An oil cylinder steadies the falling bow of a band saw, and this eye joins its piston rod to the bow. The pin is 11.95 mm thick, with 16.4 mm between its shoulder and its circlip, and the eye turns on it by about 63° at each lift. The rod is 14 mm thick and ends in an M10 thread, 13 long from its shoulder. It pushes with up to 2.6 kN. When the bow is down, the end face of the cylinder comes within 25 mm of the pin's axis. Coolant drips on the joint; 1,500 a year are made.

The space to the cylinder decides the length: the eye ends 22 mm below the pin's axis and so stays 3 mm clear when the bow is down.

I mill it from mild steel as a block 22 wide and 16 thick, with a rounded head, and blacken it. A thickness of 16 leaves 0.2 mm of play at each side on the pin. The push comes on the lower side of the 12 mm bore, where the M10 hole opens and takes 79 mm² from the 12 × 16. The bore then bears with 2.6 kN / (192 − 79), about 23 MPa, which the slow swing still allows without a bush. Round the pin there are 5 mm of steel.

The M10 hole runs up into the bore, so it can be tapped right through. The rod screws in until its shoulder meets the eye, and the shoulder takes the push. Its thread ends 3 mm short of the bore and can't touch the pin.

The part in build123d (millimetres):

```python
"""Rod eye."""

from build123d import *

ADD = Mode.ADD
CUT = Mode.SUBTRACT
X, Y, Z = Vector(1, 0, 0), Vector(0, 1, 0), Vector(0, 0, 1)
ORIGIN = (0, 0, 0)


def at(point, way=Z, across=None):
    """The place with its origin at point, its z along way and its x along across."""
    way = Vector(way).normalized()
    guide = Vector(across) if across is not None else (Y if abs(way.X) > 0.9 else X)
    return Plane(origin=point, x_dir=guide - way * guide.dot(way), z_dir=way).location


def spot(frame, point=ORIGIN):
    return (frame * Pos(point)).position


def heading(frame, way):
    return spot(frame, way) - spot(frame)


def about(size, middle=0):
    return middle - size / 2, middle + size / 2


UPPER_PIN_D = 12
ROD_EYE_W = 16
ROD_EYE_L = 22


def outline(corners):
    """A sketch through corners (x, y), or (x, y, radius) where they are rounded."""
    with BuildSketch() as sketch:
        with BuildLine():
            Polyline(*[corner[:2] for corner in corners], close=True)
        make_face()
        for x, y, radius in (corner for corner in corners if len(corner) > 2):
            fillet(sketch.vertices().sort_by_distance((x, y, 0))[0], radius)
    return sketch.sketch


def prism(axis, shape, span, mode=ADD, taper=0, frame=Pos()):
    """Extrudes a sketch or a list of corners over span; its two coordinates are the other axes in their order."""
    plane, way = {"X": (Plane.YZ, X), "Y": (Plane.XZ, Y), "Z": (Plane.XY, Z)}[axis]
    sketch = outline(shape) if isinstance(shape, list) else shape
    length = span[1] - span[0]
    extrude(frame * Pos(way * span[0]) * plane.location * sketch, abs(length), dir=heading(frame, way * length).normalized(), taper=taper, mode=mode)


def bosses(diameter, places, way, length, mode=ADD):
    with Locations(*[at(place, way) for place in places]):
        Cylinder(diameter / 2, length, align=(Align.CENTER, Align.CENTER, Align.MIN), mode=mode)


def holes(diameter, places, way, depth):
    bosses(diameter, places, way, depth, CUT)


def disc(diameter, z, mode=ADD):
    bosses(diameter, [(0, 0, min(z))], Z, abs(z[1] - z[0]), mode)


with BuildPart() as eye:
    prism("Y", [(-11, -ROD_EYE_L), (11, -ROD_EYE_L), (11, 11, 10), (-11, 11, 10)], about(ROD_EYE_W))
    holes(UPPER_PIN_D, [(0, -ROD_EYE_W / 2, 0)], Y, ROD_EYE_W)
    disc(10, (-ROD_EYE_L, 0), CUT)

result = eye.part
```
